Two upright plates form a robot's chest, and a pair of these parts joins them. Three M6 ties draw the plates against 72 mm aluminium spacers. Positions are from the plane midway between the plates and from the shoulder line.

- The plates' inner faces are 72 mm apart; each plate is 8 mm thick, with slots 8.2 × 14.2 mm centred 103, 141 and 262 mm below the shoulder line.
- A deck rests on top, its underside 74 mm down. Screw tips stand 1 mm out of it, 5 mm to each side of the mid-plane.
- A depth sensor slides in from the front. It reaches 15 mm behind the mid-plane and from 171 to 239 mm down, and stands on a 6 mm shelf that this part carries.
- A servo lead with its plug crosses at 122 mm down.
- The lower end may reach 275 mm down.
- Each part passes 130 N upright from plate to plate.
- Four a year.

Everything here lies in one plane, so a profile cut by laser from 8 mm acetal does the whole job. Extruded acetal sheet comes thicker than its name, 8 mm stock at 8.2 mm or more, so it must be planed to 8 ± 0.1 mm to fit the 8.2 mm slots. Three tabs of 14 mm on each side reach through the plates and carry the upright load; the aluminium spacers on the M6 ties set the plates' distance, and the body fills the gap between the plates. If one tab took all 130 N, it would shear at 130 / (14 × 8) = 1.2 MPa.

The body is 72 × 201 mm. A notch open to the front takes the sensor and its shelf, with 1 mm to spare behind and above. It leaves a 20 mm strip at the rear, but two of the tabs sit above it, where the web has its full width. A 24 mm hole passes the lead. The top edge is 2 mm lower from the front to 10 mm behind the mid-plane, which clears the screw tips, and the deck rests on the 26 mm behind that.

CAD program (CadQuery, mm):

```python
"""Web. Drawn flat: x runs to the rear from the mid-plane, y runs up from the shoulder line."""

import cadquery as cq

STANDARD_WIDTH = 20
PLATE_T, PLATE_GAP = 8, 72
PLATE_OUT = PLATE_GAP / 2 + PLATE_T
TONGUE = [(50, -249), (50, -275), (28, -275), (31, -284), (13, -284), (16, -275), (0, -275)]
TAB_Z = (-103, -141, -262)
TAB_H = 14
DECK_Z, DECK_T = -68, 6
SENSOR, SENSOR_Z, SENSOR_FOOT = (249, 66, 46), -194, (110, 54, 22)
SENSOR_FRONT = -51
SENSOR_SHELF_Z = SENSOR_Z - SENSOR[2] / 2 - SENSOR_FOOT[2]

top, low = DECK_Z - DECK_T, TONGUE[1][1]
result = (
    cq.Workplane("XY")
    .moveTo(0, (top + low) / 2)
    .rect(PLATE_GAP, top - low)
    .extrude(PLATE_T)
    .pushPoints([(0, z) for z in TAB_Z])
    .rect(2 * PLATE_OUT, TAB_H)
    .extrude(PLATE_T)
    .moveTo(SENSOR_FRONT + SENSOR[1] + 1 - PLATE_GAP, SENSOR_SHELF_Z - DECK_T)
    .rect(PLATE_GAP, SENSOR[2] + SENSOR_FOOT[2] + DECK_T + 1, centered=False)
    .cutBlind(PLATE_T)
    .moveTo(0, -122)
    .circle(12)  # cable way
    .cutBlind(PLATE_T)
    .moveTo(STANDARD_WIDTH / 2 - PLATE_GAP / 2, top)
    .rect(PLATE_GAP, 4)  # way in from the front for the screw tips under the deck
    .cutBlind(PLATE_T)
)
```
